A robot's base axis turns a little more than one turn and then has to stop. A dog on the turning part pushes a loose block along a curved channel until the block meets the channel's end. Please design the block's body.

Datum: the axis, and the channel's floor. The channel is 70 mm wide, centred on a radius of 330 mm, and 68 mm deep. A steel plate, 15 mm thick, 63 wide and 60 high, with one 9 mm hole in its middle, covers each end of your part. The plates' outer faces lie in two upright planes through the axis, 24° apart.

The drive can push with 39 kN, which must do no harm. A crash at full speed brings 5 kJ; the part may be scrapped by it but must absorb it. It must slide dry, in dust. 400 a year.

Two loads set this part: it must stand 39 kN and then give way softly enough to swallow 5 kJ. HDPE does both and slides dry on the channel's floor.

A 60 × 60 mm section yields at about 25 MPa, or 90 kN, more than twice the drive's push. Struck fast it resists more. At a mean of 125 kN, 5 kJ needs 40 mm of crushing, and the block is 109 mm long in the middle, so length remains.

It is sawn from square bar. Two mitres of 12° make the ends parallel to the plates, 15 mm inside their outer faces. The straight bar has to fit a curved channel, so its middle sits at 327.5 mm radius: that leaves about 2.5 mm at the inner wall and at the outer corners.

Each end has an M8 thread, 28 mm deep, for the plate's single screw. A crushed block is replaced and the plates can be used again if straight.

CAD program (FreeCAD, mm):

```python
"""Stop block."""

import math
import FreeCAD as App
import Part
from FreeCAD import Vector

PITCH = {3: 0.5, 4: 0.7, 5: 0.8, 6: 1, 8: 1.25, 10: 1.5, 12: 1.75, 16: 2, 20: 2.5, 24: 3}
Z = Vector(0, 0, 1)


def cutter(at, out, d, depth):
    """The room that a feature takes."""
    r = d / 2 - PITCH[d] / 2
    low = depth + 3 * PITCH[d]
    thread = Part.makeCylinder(d / 2, depth, at, -out)
    drill = Part.makeCylinder(r, low, at, -out)
    tip = Part.makeCone(r, 0, 0.6 * r, at - out * low, -out)
    return thread.multiFuse([drill, tip]).removeSplitter()


STOP_R = 330
STOP_W = 60
STOP_HALF = 12
STOP_PLATE_T = 15
STOP_X = STOP_R - 2.5


def half_width(x):
    half = math.radians(STOP_HALF)
    return x * math.tan(half) - STOP_PLATE_T / math.cos(half)


x0, x1 = STOP_X - STOP_W / 2, STOP_X + STOP_W / 2
y0, y1 = half_width(x0), half_width(x1)
profile = Part.makePolygon([
    Vector(x0, -y0, 0),
    Vector(x1, -y1, 0),
    Vector(x1, y1, 0),
    Vector(x0, y0, 0),
    Vector(x0, -y0, 0),
])
part = Part.Face(profile).extrude(Z * STOP_W)

for s in (-1, 1):
    turn = App.Rotation(Z, s * STOP_HALF)
    at = turn.multVec(Vector(STOP_R + 1, -s * STOP_PLATE_T, STOP_W / 2))
    out = turn.multVec(Vector(0, s, 0))
    part = part.cut(cutter(at, out, 8, 28))

result = part
Part.show(result)
```
